- The upper end of a syringe carriage that travels 120 mm at up to 1 m/s.
- Datum: axis of the 8 mm guide rod, at the plunger motor's mounting face; x right, y to the rear, z up.
- Guide rod bush: 10 mm body, 15 mm flange below. A 6 mm rod at (-19.8, 2.5) has a bush of 8 mm with a 12 mm flange below.
- Motor: NEMA 11, on top, shaft down at (-7, -18.5).
- Moulded carriage: front faces of four screw bosses at y = -38, x = -17.5 and -10, z = -29 and -13.
- Drive belt: clamped to a face at x = -39.3 by two M3 screws at y = -11.5, z = 10 and 24. It pulls 40 N at most.
- In a fault the carriage runs onto its lower stop at full speed, which pushes the smaller bush's flange up with about 220 N.
- A 5 mm switch magnet sits in that face at y = -3, z = 25.
- The rising plunger carrier must be stopped at z = -37.
- Upper stop, round the 6 mm rod at z = 0: 1 mm of rubber under a 12 mm ring magnet, which holds the carriage up by this piece when the power is off.
- Fixed column behind: ribs at y = 4 and 5, hollowed to 10 behind the rods; a flange at x = 9.
- 2,000 a year.

This piece holds a motor, two bushes, a belt and a stop in three directions, so I fold it from one 2 mm blank of S500MC steel. The bush seats are reamed after bending, because they must sit true to the finished shape.

The level deck carries motor and bushes. It has a round lobe over each bush flange and otherwise stays 1.5 mm off the column's ribs. The motor gets three screws. The fourth would lie 8.3 mm from the guide rod, and its head would meet the bush's 15 mm flange.

At the front a flange folds down onto the four bosses. Its lower edge ends at z = -37 and is the plunger carrier's stop, so that needs no extra piece.

At the left a leg folds up for the belt clamp and the switch magnet. Even without the front flange's help, the belt's 40 N, 33 mm from the motor's axis, gives 1.3 N m on about 11 mm³ beside its hole: 120 MPa. The 220 N at the lower stop decide the steel. They act 38.5 mm behind the front bend, which makes 8.5 N m; the belt and the motor's mass take back half of it at most, and the rest still puts over 200 MPa on the bend's 19 mm³, where DC01 is sure of only 140. So I take S500MC, which yields at 500 MPa and folds to the 2 mm inside radius drawn here. Even the whole 8.5 N m would put about 440 MPa on the bend. Beside the motor's hole about 4 N m meet 8 mm³, which is close to 500 MPa for the deck alone; there the motor's face, screwed flat across the hole, shares the load. The run onto the stop is still to be tested.

The part in CadQuery (millimetres):

```python
"""Head plate, in the whole machine's coordinates: the brief's datum lies at (45, 115, 320)."""

from math import cos, pi, radians, sin
import cadquery as cq

GLUE = 0.1  # play of a glued seat
PLUNGER_STROKE = 55
RIB_Y = 119
COLUMN_GAP = 1.5  # from the carriage to the extrusion's faces, which stray by 0.7 with their bow
ROD = (45, 115)
STAY, STAY_D = (25.2, 117.5), 6
ROD_FLANGE, STAY_FLANGE = 15, 12  # of the bushes
DRIVE_X = -1
NEMA11 = 23
BELT_Y = 111.5
BELT_T = 0.6
CARRIAGE_SWITCH_Z = 345
BELT_PITCH = 2
DRIVE_TEETH = 20
SPINE_X = (26, 52.5)
TRACK_X, TRACK_Z = (23, 41.5), 216
BOSS_Y = 77
LEAD = (38, 96.5)
HEAD_Z, HEAD_T = 318, 2  # S500MC steel: DC01 would yield at the front bend when the carriage runs onto its lower stop
HEAD_SCREWS = [(x, z) for x in (27.5, 35) for z in (291, 307)]
JAW_Y, JAW_Z, JAW_L, JAW_SCREW_PITCH = 103.5, 337, 26, 14
CARRIER_H = 12
MAGNET_D = 5
UP = (0, 0, 1)
DOWN = (0, 0, -1)
FRONT = (0, -1, 0)
LEFT = (-1, 0, 0)


def polar(r, angle):
    return r * cos(radians(angle)), r * sin(radians(angle))


def square(pitch, centre=(0, 0)):
    return [(centre[0] + i * pitch / 2, centre[1] + j * pitch / 2) for i in (-1, 1) for j in (-1, 1)]


def level(z):
    return cq.Workplane("XY", origin=(0, 0, z))


def front_plane(y):
    """Sketches on it read (x, z) and grow toward the front."""
    return cq.Workplane("XZ", origin=(0, y, 0))


def side_plane(x):
    """Sketches on it read (y, z) and grow toward the right."""
    return cq.Workplane("YZ", origin=(x, 0, 0))


def fold(centre, first, second, r, t, length):
    """A quarter bend about centre, from direction first to direction second."""
    axis = cq.Vector(first).cross(cq.Vector(second))
    return (
        cq.Workplane(cq.Plane(origin=centre, xDir=first, normal=axis))
        .moveTo(r, 0)
        .lineTo(r + t, 0)
        .threePointArc(polar(r + t, 45), (0, r + t))
        .lineTo(0, r)
        .threePointArc(polar(r, 45), (r, 0))
        .close()
        .extrude(length)
    )


def along(centre, pitch, angle):
    """Two places pitch apart on a line through centre."""
    dx, dy = polar(pitch / 2, angle)
    return [(centre[0] - dx, centre[1] - dy), (centre[0] + dx, centre[1] + dy)]


def tip_radius(teeth):
    """Outside radius of a GT2 pulley."""
    return teeth * BELT_PITCH / (2 * pi) - 0.254


BUSHING_D = 10
BELT_X = DRIVE_X + tip_radius(DRIVE_TEETH)
LEG_X = BELT_X + BELT_T
CARRIER_TOP = TRACK_Z + CARRIER_H
PLUNGER_MOTOR_SCREWS = square(NEMA11, LEAD)[:3]
JAW_SCREWS = along((JAW_Y, JAW_Z), JAW_SCREW_PITCH, 90)
CARRIAGE_MAGNET = (BELT_Y + 0.5, CARRIAGE_SWITCH_Z)


def make_head_plate():
    t, (x0, x1), (y0, y1) = HEAD_T, (TRACK_X[0] + 0.5, SPINE_X[1]), (JAW_Y - 5.5, RIB_Y - COLUMN_GAP)
    front, left = BOSS_Y + t, LEG_X + 2 * t

    deck = (
        level(HEAD_Z)
        .polyline([(x0, front), (x1, front), (x1, ROD[1]), (ROD[0], y1), (left, y1), (left, y0), (16, y0), (x0, front + 7)])
        .close()
        .extrude(t)
        .edges("|Z")
        .edges(cq.selectors.BoxSelector((15, front + 1, HEAD_Z), (x0 + 1, y0 + 1, HEAD_Z + t)))
        .fillet(3)
    )
    for place, d in ((ROD, ROD_FLANGE), (STAY, STAY_FLANGE)):  # a lobe over each bush's flange
        deck = deck.union(level(HEAD_Z).center(*place).circle(d / 2).extrude(t))
    deck = (
        deck.edges("|Z")
        .edges(cq.selectors.BoxSelector((left + 1, y1 - 0.01, HEAD_Z), (x1, y1 + 0.01, HEAD_Z + t)))
        .fillet(1)
    )
    for places, d in (([ROD], BUSHING_D), ([STAY], STAY_D + 2), ([LEAD], 22.2), (PLUNGER_MOTOR_SCREWS, 2.8)):  # NEMA 11 face
        deck = deck.cut(level(HEAD_Z).pushPoints(places).circle(d / 2).extrude(t))

    # Front flange, whose lower edge stops the plunger carrier
    front_bend = fold((x0, front, HEAD_Z - t), FRONT, UP, t, t, x0 - x1)
    low = CARRIER_TOP + PLUNGER_STROKE
    flange = (
        front_plane(BOSS_Y)
        .polyline([(x0, HEAD_Z - t), (x0, low), (x1, low), (x1, HEAD_Z - t)])
        .close()
        .pushPoints(HEAD_SCREWS)
        .circle(1.6)
        .extrude(t)
        .edges("|Y and <Z")
        .fillet(2)
    )

    # Leg that carries the belt
    leg_bend = fold((left, y0, HEAD_Z + 2 * t), DOWN, LEFT, t, t, y1 - y0)
    top = JAW_Z + JAW_L / 2
    leg = (
        side_plane(LEG_X)
        .polyline([(y0, HEAD_Z + 2 * t), (y1, HEAD_Z + 2 * t), (y1, top), (y0, top)])
        .close()
        .pushPoints(JAW_SCREWS)
        .circle(1.7)
        .pushPoints([CARRIAGE_MAGNET])
        .circle((MAGNET_D + GLUE) / 2)
        .extrude(t)
        .edges("|X and >Z")
        .fillet(2)
    )
    return deck.union(front_bend).union(flange).union(leg_bend).union(leg)


result = make_head_plate()
```
